- The compressor of an outdoor air conditioner needs a firm seat above the thin floor of the case.
- Datum: the compressor's axis and the floor's upper face; x to the right, y to the rear.
- Three M6 foot bolts on a 160 mm circle, at (80, 0), (-40, 69.3) and (-40, -69.3). The seat's top face lies 14.8 mm above the floor, and the bolts end 10 mm below that face.
- Round each bolt, a rubber foot 28 mm across and a steel sleeve, 12 mm outside, stand on the seat. Each bolt clamps its sleeve with about 6.5 kN.
- Load: 150 N of weight, and torque pulses at 47.5 Hz.
- Room on the floor: x -96 to 118, y -104 to 92. In front it ends at a blind nut for the door flange, behind at the tip of a panel screw.
- Rainwater runs over the floor and must not be trapped.
- Yearly need: 2,000.

The bolts reach 10 mm below the seat, so it has to be a bridge. I bend a top-hat section from 2 mm galvanised steel, 14.8 mm high, which leaves 4.8 mm between bolt ends and floor. It is laser cut, spot-welded through two 16 mm feet, and powder coated with the case.

The crown is 158 x 176 mm. Each bolt sits 19 mm from a folded edge. The bend takes 4 mm of that, and the remaining 15 mm of flat sheet holds the rubber foot's 14 mm radius.

At 2 mm the crown is (2 / 1.2)³ = 4.6 times as stiff as 1.2 mm sheet. The holes are 8.7 mm, for M6 clinch nuts. That leaves each sleeve a ring of 54 mm² to press on: 6500 / 54 = 120 MPa, which is high for soft sheet. From below, the same force pulls the nut's 11 mm shoulder against the crown, on only 36 mm²: 6500 / 36 = 180 MPa, and that is the point to watch.

Both ends of the hat are open, so water runs out from under it.

The part in FreeCAD (millimetres):

```python
"""Compressor bed.

The compressor's axis stands at x = -125, y = 132; the floor's upper face is z = 1.2.
"""

import math

import FreeCAD as App
import Part
from FreeCAD import Vector

SHEET = 1.2  # the floor's thickness
FOOT_NUT_HOLE = 8.7
COMPRESSOR = (-125, 132)
BED_T, BED_H, BED_X, BED_Y, BED_FOOT = 2, 16, (-184, -26), (44, 220), 16
FOOT_CIRCLE = 160


def polar(radius, angle, centre=(0, 0)):
    return centre[0] + radius * math.cos(math.radians(angle)), centre[1] + radius * math.sin(math.radians(angle))


FEET = [polar(FOOT_CIRCLE / 2, a, COMPRESSOR) for a in (0, 120, 240)]


def round_bends(shape, corners, radius):
    """Rounds the edges along y that pass through the (x, z) corners."""
    middles = [Vector(x, sum(BED_Y) / 2, z) for x, z in corners]
    edges = [e for e in shape.Edges if any(e.CenterOfMass.distanceToPoint(m) < 0.01 for m in middles)]
    return shape.makeFillet(radius, edges)


# Top-hat section, with its feet on the sheet
left, right = BED_X
foot_top = SHEET + BED_T
crown_under = BED_H - BED_T
section = [
    (left - BED_FOOT, SHEET),
    (left + BED_T, SHEET),
    (left + BED_T, crown_under),
    (right - BED_T, crown_under),
    (right - BED_T, SHEET),
    (right + BED_FOOT, SHEET),
    (right + BED_FOOT, foot_top),
    (right, foot_top),
    (right, BED_H),
    (left, BED_H),
    (left, foot_top),
    (left - BED_FOOT, foot_top),
]
points = [Vector(x, BED_Y[0], z) for x, z in section]
profile = Part.Face(Part.makePolygon(points + points[:1]))
bed = profile.extrude(Vector(0, BED_Y[1] - BED_Y[0], 0))

# Inside and outside of the four bends
inside = [(left, foot_top), (left + BED_T, crown_under), (right - BED_T, crown_under), (right, foot_top)]
outside = [(left + BED_T, SHEET), (left, BED_H), (right, BED_H), (right - BED_T, SHEET)]
bed = round_bends(bed, inside, BED_T)
bed = round_bends(bed, outside, 2 * BED_T)

# Holes for the compressor's feet, through the crown
for x, y in FEET:
    bed = bed.cut(Part.makeCylinder(FOOT_NUT_HOLE / 2, BED_T + 2, Vector(x, y, crown_under - 1)))

result = bed
Part.show(result)
```
